The touch screen on a robot's front is wiped every day with a wet cloth. This part seals its glass against the surrounding frame.

- Glass: 171 × 129, pressed forward by a bracket behind it.
- Frame: a ledge in front of the glass with an opening of 155 × 116, centred on it. Glass and seal lie behind it in a pocket of 172 × 130. The gap between ledge and glass is nominally 1 mm, but the frame is a print and varies by a few tenths.
- The visible picture must stay free, and the seal should not show from in front.
- The pressure must not crack the glass or trigger the touch layer.
- 150 a year.

A gap that varies by tenths, next to glass, wants something soft that seals at low pressure: closed-cell foam. It takes up no water, and a flat ring is cut from sheet without a mould.

It is 1.5 mm thick and squeezed to 1 mm, so a third of its height is there to follow the frame's errors. The outside matches the glass, 171 × 129, which makes it easy to lay in place. The window is 158 × 119, which leaves borders of 6.5 and 5 mm to seal on. Its edge lies 1.5 mm behind that of the frame's opening all round. A window of the opening's own size, 155 × 116, would leave nothing for errors: the ring can shift by 0.5 mm in the pocket and would then show by as much past the ledge, and by more where the cut is off or the squeezed foam bulges.

CAD program (CadQuery, mm):

```python
"""Screen gasket. Seals the glass, and takes up the tolerances between bezel and bracket."""

import cadquery as cq

THIN_FOAM = 1.5
SCREEN = (155, 116)
SETBACK = 1.5  # of the window's edge behind that of the frame's opening, so that the foam doesn't show
DISPLAY = (171, 129, 5)


def pad(size, z0, z1, r):
    """Extrudes a rectangle with round corners from z0 to z1."""
    return (
        cq.Workplane("XY", origin=(0, 0, z0))
        .rect(size[0], size[1])
        .extrude(z1 - z0)
        .edges("|Z")
        .fillet(r)
    )


window = [s + 2 * SETBACK for s in SCREEN]

result = pad(DISPLAY, 0, THIN_FOAM, r=2).cut(pad(window, 0, THIN_FOAM, r=2))
```
